This piece reaches round a gimbal's camera ball, from the roll motor behind it to a housing on each side. Origin at the ball's centre: x aft, y right, z up, in mm.
- Roll motor: face at x 56.1, axis at y -3.65. Pilot 14.97 across, 0.8 proud; four M2 threads on a 16 mm square; 2 mm dowel at y 6.8, z 4.3.
- Side housings, 15.5 high: lap faces at y -45.8 and 36.0, from x 24.4 to 33.9; outer faces at y -50.4 and 40.8. On each, two M2 screws at x 29, z ±4.75, and two 2 mm dowels at x 32.1, z ±5.95.
- Ball: sweeps radius 48.4 about the y axis; flanks reach y ±30, there within radius 27.
- Two four-wire leads run hidden from the motor's centre, one to each side; plugs 5 x 1.1.
- Fixed arm overhead, 18 wide about y -3.65: underside at z 55.5 as far as x 35.3, then sloping down at 38° to x 71.5. This piece rolls up to 87° each way beneath it.
- Load: 50 N down at the ball. 500 a year.

One block of 7075-T6 is profiled into a flat band 15.5 mm high, so no joint lies between the motor and the two laps.

Behind the ball the band is 5.6 mm thick. Half the landing load, 25 N at 53 mm, twists it by 1.3 N m. Counting only the two 6 x 5.6 mm ribs beside the wire groove, that is about 17 MPa.

The groove is 3.5 mm high and 3.2 deep, cut into the inner face with a T-slot cutter all the way round. A sheet cover screws over it. An 8 mm hole at the motor lets the plugs through.

At the motor the band widens to a 22 mm square lug that holds the screw pattern. The screw heads sink 2.5 mm, below the cover.

Each end thins to a 4.8 mm tongue with threads and dowel holes. A notch in its tip lets the housing slide on past a lead already in place. Corners are bevelled to shorten the swing in roll.

CAD program (FreeCAD, mm):

```python
"""Yoke bridge."""

import math
import FreeCAD as App
import Part
from FreeCAD import Vector

AXIS_Y = -3.65  # the roll axis lies toward the pitch motor, which is in the housing at -y, for balance
YOKE_BACK = 56.1
WIDTH = 91.2
M2 = 2
M2_CLEAR = 2.2
M2_CBORE = 4.2
M16 = 1.6
CORE = {1.6: 1.25, 2: 1.6, 2.5: 2.05}  # tap drills
PIN_HOLE = 2.03
LEAD = 0.3  # lead-in of seats and spigots
PILOT_R = 7.5
PILOT_SEAT = 1
BELL_SQUARE = 16
DOWEL_ANGLE = 67.5
PLAY = 0.05
STRAP_H = 15.5
STRAP_EDGE = 0.4
PITCH_OUT, PITCH_IN, IDLER_IN = -50.4, -41, 31.2
IDLER_OUT = PITCH_OUT + WIDTH
LAP, TONGUE = (24.4, 33.9), 4.8
STRAP_SCREW = (29, 4.75)
LAP_PIN = (32.1, 5.95)
YOKE_FRONT, YOKE_SLANT, YOKE_KNEES, YOKE_RADII = 50.5, 36.5, (40.4, 37), (5, 5, 10)
LUG, LUG_R = 22, 3
LUG_HOLE = 4
LUG_CBORE = 2.5
GROOVE_H, GROOVE_D = 3.5, 3.2
LINER_SCREW = (20, 4)
NOTCH_L = 3
BACKWARD = Vector(1, 0, 0)
FORWARD = Vector(-1, 0, 0)
TO_PITCH = Vector(0, -1, 0)


def polar(r, angle):
    return r * math.cos(math.radians(angle)), r * math.sin(math.radians(angle))


def corners(a, b):
    return [(a, b), (-a, b), (-a, -b), (a, -b)]


BELL_HOLES = [(AXIS_Y + y, z) for y, z in corners(BELL_SQUARE / 2, BELL_SQUARE / 2)]
DOWEL = polar(BELL_SQUARE / math.sqrt(2), DOWEL_ANGLE)  # z, y from the roll axis
STRAP_HOLES = [(STRAP_SCREW[0], s * STRAP_SCREW[1]) for s in (1, -1)]
LAP_PINS = [(LAP_PIN[0], s * LAP_PIN[1]) for s in (1, -1)]
LINER_HOLES = [(AXIS_Y + y, z) for y, z in corners(*LINER_SCREW)]


def prism(points, height):
    """A polygon extruded evenly about z = 0; a third number rounds that corner."""
    spots = [Vector(p[0], p[1], -height / 2) for p in points]
    bends = []  # the start, middle and end of each corner
    for i, p in enumerate(points):
        spot = spots[i]
        if len(p) > 2:
            r = p[2]
            a = (spots[i - 1] - spot).normalize()
            b = (spots[(i + 1) % len(spots)] - spot).normalize()
            half = a.getAngle(b) / 2
            reach = r / math.tan(half)
            middle = spot + (a + b).normalize() * (r / math.sin(half) - r)
            bends.append((spot + a * reach, middle, spot + b * reach))
        else:
            bends.append((spot, spot, spot))
    edges = []
    for i, (first, middle, last) in enumerate(bends):
        edges.append(Part.LineSegment(bends[i - 1][2], first).toShape())
        if len(points[i]) > 2:
            edges.append(Part.Arc(first, middle, last).toShape())
    return Part.Face(Part.Wire(edges)).extrude(Vector(0, 0, height))


def bore(place, way, d, depth):
    return Part.makeCylinder(d / 2, depth, place, way)


def yoke_inside(depth, start):
    """The yoke's inner face in plan, or a face that lies deeper in it, from the pitch side round to the idler side."""
    slant = math.radians(YOKE_SLANT)
    knee, x = YOKE_KNEES[0] + depth * math.tan(slant / 2), YOKE_FRONT + depth
    rise, r = (x - knee) * math.tan(slant), YOKE_RADII[0] + depth
    near, far = PITCH_IN - depth, IDLER_IN + depth
    return [(start, near), (knee, near, r), (x, near + rise, r), (x, far - rise, r), (knee, far, r), (start, far)]


rise = (YOKE_BACK - YOKE_KNEES[1]) * math.tan(math.radians(YOKE_SLANT))
start = LAP[0] + PLAY
outside = [
    (start, IDLER_IN + TONGUE),
    (LAP[1], IDLER_IN + TONGUE),
    (LAP[1], IDLER_OUT),
    (YOKE_KNEES[1], IDLER_OUT, YOKE_RADII[1]),
    (YOKE_BACK, IDLER_OUT - rise, YOKE_RADII[2]),
    (YOKE_BACK, PITCH_OUT + rise, YOKE_RADII[2]),
    (YOKE_KNEES[1], PITCH_OUT, YOKE_RADII[1]),
    (LAP[1], PITCH_OUT),
    (LAP[1], PITCH_IN - TONGUE),
    (start, PITCH_IN - TONGUE),
]
thick = YOKE_BACK - YOKE_FRONT

# the strap, chamfered round its outside
yoke = prism(outside, STRAP_H)
rims = [e for e in yoke.Edges if e.BoundBox.ZLength < 0.1 and e.CenterOfMass.x > LAP[1] + 0.1]
yoke = yoke.makeChamfer(STRAP_EDGE, rims)
yoke = yoke.cut(prism(yoke_inside(0, start), STRAP_H))

# the lug for the roll motor
lug = Part.makeBox(thick, LUG, LUG, Vector(YOKE_FRONT, AXIS_Y - LUG / 2, -LUG / 2))
lug = lug.makeFillet(LUG_R, [e for e in lug.Edges if e.BoundBox.XLength > 1])
yoke = yoke.fuse(lug).removeSplitter()

# the groove along the inner face
yoke = yoke.cut(prism(yoke_inside(GROOVE_D, 0), GROOVE_H))

# the pilot's seat, with a chamfered mouth, and the hole through the lug
centre = Vector(YOKE_BACK, AXIS_Y, 0)
yoke = yoke.cut(bore(centre, FORWARD, 2 * PILOT_R, PILOT_SEAT))
yoke = yoke.cut(Part.makeCone(PILOT_R + LEAD, PILOT_R, LEAD, centre, FORWARD))
yoke = yoke.cut(bore(centre, FORWARD, 2 * LUG_HOLE, thick))

holes = []
for y, z in BELL_HOLES:
    place = Vector(YOKE_FRONT, y, z)
    holes.append(bore(place, BACKWARD, M2_CLEAR, thick))
    holes.append(bore(place, BACKWARD, M2_CBORE, LUG_CBORE))
holes.append(bore(Vector(YOKE_FRONT, AXIS_Y + DOWEL[1], DOWEL[0]), BACKWARD, PIN_HOLE, thick))
for y, z in LINER_HOLES:
    place = Vector(YOKE_FRONT, y, z)
    holes.append(bore(place, BACKWARD, M16, 3.2))
    holes.append(bore(place, BACKWARD, CORE[M16], 3.9))
for y in (IDLER_IN + TONGUE, PITCH_IN):
    for x, z in STRAP_HOLES:
        holes.append(bore(Vector(x, y, z), TO_PITCH, M2, TONGUE))
    for x, z in LAP_PINS:
        holes.append(bore(Vector(x, y, z), TO_PITCH, PIN_HOLE, TONGUE))
for hole in holes:
    yoke = yoke.cut(hole)

notch = Part.makeBox(2 * NOTCH_L, 2 * WIDTH, GROOVE_H, Vector(LAP[0] - NOTCH_L, AXIS_Y - WIDTH, -GROOVE_H / 2))
result = yoke.cut(notch).removeSplitter()
Part.show(result)
```
